An adaptor is wanted between a 160 mm lathe chuck of about 8 kg and a screwed spindle, 5,000 a year. It must run true at up to 3,000 r/min and come off with hand tools.

Measured from the chuck's rear face, in mm:
- Chuck: recess 130 across and 5 deep; flat ring outside it, out to 160. Three M8 threads, 16 deep, on a 142 circle.
- Spindle nose: 1-1/2 in-8 UN thread, with a plain register 38.1 across and 8 long against a flat shoulder.
- The shoulder may lie at most 40 behind the chuck's face, to limit overhang.
- Nothing may stand out beyond the chuck's 160.
- Coolant and chips.

Concentricity runs through two fits: the spindle register and the chuck recess. The bore has an 8 mm long register of 38.12 mm, and the front a 129.98 mm spigot, each with 0.02 mm of play. The spigot is turned to suit its own chuck.

It is 4 mm high in a 5 mm recess, so the plate seats on the flat ring outside, where the screws pull.

The flange is 12 mm thick. M8 x 25 screws through 8.5 mm holes then reach 13 mm into the chuck. A 65 mm boss, 22 mm long, carries the thread and the shoulder face, with an R3 fillet into the flange. The shoulder lies 34 mm behind the chuck's face. The threaded length is 30 mm, over nine turns. Nothing locks the thread: reversing the spindle or braking it hard can unscrew the plate and throw the chuck off. The owner's instructions therefore forbid both: the chuck is driven forward only and left to coast to a stop. That warning is the only guard.

GJL-300 is cheap to sand cast and easy for an owner to skim on his own lathe. The casting is turned and threaded, then turned on the spigot side and drilled.

CAD program (CadQuery, mm):

```python
"""Back plate. z is the spindle axis, pointing toward the jaws; the chuck's rear face, the brief's datum, lies at z = -65."""

import cadquery as cq

BODY_D = 160
BODY_L = 65
EDGE = 1
SLOTS = (0, 120, 240)
REGISTER_PLAY = 0.02
RECESS_D = 130
MOUNT_CIRCLE = 142
FLANGE_T, MOUNT_HOLE = 12, 8.5
SPIGOT_D, SPIGOT_H, BOSS_D, BOSS_L, BOSS_FILLET = RECESS_D - REGISTER_PLAY, 4, 65, 22, 3  # the spigot is turned to suit its own chuck's recess
SPINDLE_D = 38.1  # 1-1/2 in-8 UN, not locked: the owner's instructions forbid reversing and hard braking
REGISTER_L = 8
REGISTER_D = SPINDLE_D + REGISTER_PLAY
FLANGE_BACK, PLATE_FRONT = -BODY_L - FLANGE_T, SPIGOT_H - BODY_L
PLATE_BACK = FLANGE_BACK - BOSS_L

r, boss, spigot = BODY_D / 2, BOSS_D / 2, SPIGOT_D / 2
bevel = EDGE / 2

plate = (
    cq.Workplane("XZ")
    .moveTo(0, PLATE_BACK)
    .lineTo(boss - bevel, PLATE_BACK)
    .lineTo(boss, PLATE_BACK + bevel)
    .lineTo(boss, FLANGE_BACK - BOSS_FILLET)
    .tangentArcPoint((boss + BOSS_FILLET, FLANGE_BACK), relative=False)
    .lineTo(r - bevel, FLANGE_BACK)
    .lineTo(r, FLANGE_BACK + bevel)
    .lineTo(r, -BODY_L - bevel)
    .lineTo(r - bevel, -BODY_L)
    .lineTo(spigot, -BODY_L)
    .lineTo(spigot, PLATE_FRONT - bevel)
    .lineTo(spigot - bevel, PLATE_FRONT)
    .lineTo(0, PLATE_FRONT)
    .close()
    .revolve(360, (0, 0, 0), (0, 1, 0))
)
plate = plate.faces("<Z").workplane(origin=(0, 0, PLATE_BACK)).cboreHole(SPINDLE_D, REGISTER_D, REGISTER_L)
plate = plate.faces("<Z").edges(cq.selectors.RadiusNthSelector(0)).chamfer(EDGE)

# Three clearance holes for the mounting screws, 120 degrees apart.
plate = (
    plate.copyWorkplane(cq.Workplane("XY", origin=(0, 0, PLATE_FRONT)))
    .polarArray(MOUNT_CIRCLE / 2, SLOTS[0], 360, len(SLOTS))
    .hole(MOUNT_HOLE)
)

result = plate
```
